- A cabinet door closes with a quarter-turn cam lock; this piece is what the cam hooks behind.
- The lock sits in a bevelled corner of the door. Datum: its axis, on the door's outer face.
- The door hangs on upright hinges at its far side. Their axis is 601 mm to the side of the lock's axis, and 295 mm from the line that runs through the lock square to the bevel.
- The cam is 13 mm wide and 2 mm thick, and sits with a square hole on the lock's 6.3 mm square, held by an M4 x 6 screw. Its front face is 25.2 mm behind the datum. Locked, it hangs down 30 mm from the axis; open, it lies level.
- The nearest fixed part is a post of 30 x 50 mm steel tube, in a welded frame. Its front face stands at 57° to the bevel. Measured along the bevel, it is 33 mm from the lock's axis at a depth of 25 mm, and 39 mm at a depth of 15 mm. When the door is closed, its flange, 1.5 mm thick, covers the outer 10.5 mm of that face.
- Someone may tug the locked door with 300 N.
- 60 a year, indoors.

The cam needs a fixed edge just in front of it, and the post is the only thing near enough. A straight finger from the post, parallel to the bevel, bridges the gap. It is laser cut from 6 mm S235, welded to the post's front face and coated with the frame.

Its rear edge is 25 mm behind the door's face, so the cam slides in behind it with 0.2 mm of play. It reaches 8 mm past the lock's axis and so backs almost the cam's full width.

The finger lies flat, 19 to 25 mm below the axis. The hanging cam passes it by 5 mm, and the level cam clears it by 12.5 mm.

A tug straight forward at the lock has a lever of 601 mm about the hinges, but the finger, which pushes back square to the bevel, has only 295 mm. So it bears 300 x 601 / 295 = 611 N. This bends it across its 10 mm width: 611 x 33 / (6 x 10² / 6) = 202 N/mm², 86% of the yield of S235. It holds, with little to spare.

The 2 mm cam does not. Its square hole leaves 6.7 mm of its width. Loaded at the finger's upper edge, 19 mm below the axis, it sees 611 x 19 / (6.7 x 2² / 6) = 2,600 N/mm² and bends. So the door's designer is asked for a cam of S355, 6 mm thick, with its front face where it is now, before the door is built; that brings the stress down to 289 N/mm², 81% of its yield. The thicker cam takes an M4 x 12 screw with a washer, as the M4 x 6 would hardly reach the thread. The cam grows only to the rear, so the finger suits it as it is.

The root is cut at the bevel's angle, so it meets the post without a gap. It ends just under 3 mm from the door's flange, so it is welded above, below and on the inner side only; a weld toward the flange would keep the door from closing.

The model, in build123d:

```python
"""Keeper. A finger from the right front post, along the bevel, just ahead of the cam.

x and y are measured from the cabinet's middle, with its front toward -y; z = 0 is the finger's underside, 25 mm below the lock's axis.
"""

from types import SimpleNamespace as Sizes
from build123d import *

CABINET = Sizes(half=310, side=263, corner=(262, 342), bow_angle=36, bow_r=425, z0=256, deck_z=760, deck_t=10, skin=1.5, bend_r=2)
LOCK = Sizes(z=705, d=16, flats=13.5, head=19, head_h=2, l=25, barrel=11, slot=(1.6, 7), square=6.3, cam=30, cam_w=13, cam_t=6, play=0.2, turn=90)  # cam_t: as asked of the door's designer; 2 would bend
KEEPER = Sizes(t=6, w=10, drop=25, past=8)  # the cam hooks behind it


def outline(points, plane=Plane.XY):
    """A polygon. A third number chamfers that corner, or rounds it if negative."""
    area = sum(a[0] * b[1] - a[1] * b[0] for a, b in zip(points, points[1:] + points[:1]))
    with BuildSketch(plane) as sketch:
        Polygon(*[p[:2] for p in (points if area > 0 else points[::-1])], align=None)
        for x, y, *edge in points:
            if edge and edge[0]:
                corner = sketch.vertices().sort_by_distance((x, y, 0))[0]
                chamfer(corner, edge[0]) if edge[0] > 0 else fillet(corner, -edge[0])
    return sketch.sketch


def bevel_plane(side):
    """The outer face of a bevelled corner: x across it, y up."""
    a, b = Vector(side * (CABINET.half + 3), -CABINET.side), Vector(side * CABINET.corner[0], -CABINET.corner[1])
    along = (a - b).normalized() * side
    return Plane((a + b) / 2 - along * side * 2, along, Vector(along.Y, -along.X))


LOCK_PLANE = Plane(bevel_plane(1).location * Pos(0, LOCK.z))

along = LOCK_PLANE.x_dir
tips = [LOCK_PLANE.from_local_coords((-KEEPER.past, 0, -deep)) for deep in (LOCK.l, LOCK.l - KEEPER.w)]
roots = [tip + along * (-CABINET.side - tip.Y) / along.Y for tip in tips]
with BuildPart() as keeper:
    extrude(outline([(p.X, p.Y, -2) for p in tips] + [(p.X, p.Y) for p in roots[::-1]]), KEEPER.t)

result = keeper.part
```
